Water enters a pool robot's filter through a slot in its floor, 170 mm long, and a flap over the slot must open under suction at about 13 m³/h and fall shut when the pump stops, so that the dirt stays in. Measured across the slot from a row of three M4 screws at −58, 0 and 58 mm, the slot runs from 7 to 25 mm, a 12 mm wide steel strip clamps the row, and upright walls stand at −6.5 and 27.5 mm with 0.8 mm radii at their feet. The feet of two pairs of bosses begin 90.4 mm either side of the middle; the water is chlorinated, and 2,400 flaps are needed a year.

A sheet that bends is its own hinge, with no pin for sand to jam. I take 1.5 mm EPDM, which stands chlorinated water, and cut it on a steel-rule die, holes included.

The flap is 32 mm wide, from −5.5 to 26.5 mm. That leaves 1 mm to each wall, so the edges lie flat beside the 0.8 mm radii instead of riding up on them. It laps the slot's far edge by 1.5 mm.

A length of 178 mm covers the slot by 4 mm at each end and stays 1.4 mm clear of the bosses' feet.

The strip's edge at 6 mm sets the bending line just before the slot, so almost the whole slot opens. Three 4.5 mm holes take the screws, and the corners are rounded to 2 mm.

CAD program (CadQuery, mm):

```python
"""Inlet flap. y = 0 on its row of screws."""

import cadquery as cq

CLEAR = 4.5
BAG_Y = 68.5
FLAP_L, FLAP_W, FLAP_T = 178, 32, 1.5
FLAP_SCREW_Y = 58
BRUSH_SCREWS = (-58, 0, 58)

flap = (
    cq.Workplane("XY")
    .center(0, BAG_Y - FLAP_SCREW_Y)
    .rect(FLAP_L, FLAP_W)
    .extrude(FLAP_T)
    .edges("|Z")
    .fillet(2)
)
screws = (
    cq.Workplane("XY")
    .pushPoints([(x, 0) for x in BRUSH_SCREWS])
    .circle(CLEAR / 2)
    .extrude(FLAP_T)
)

result = flap.cut(screws)
```
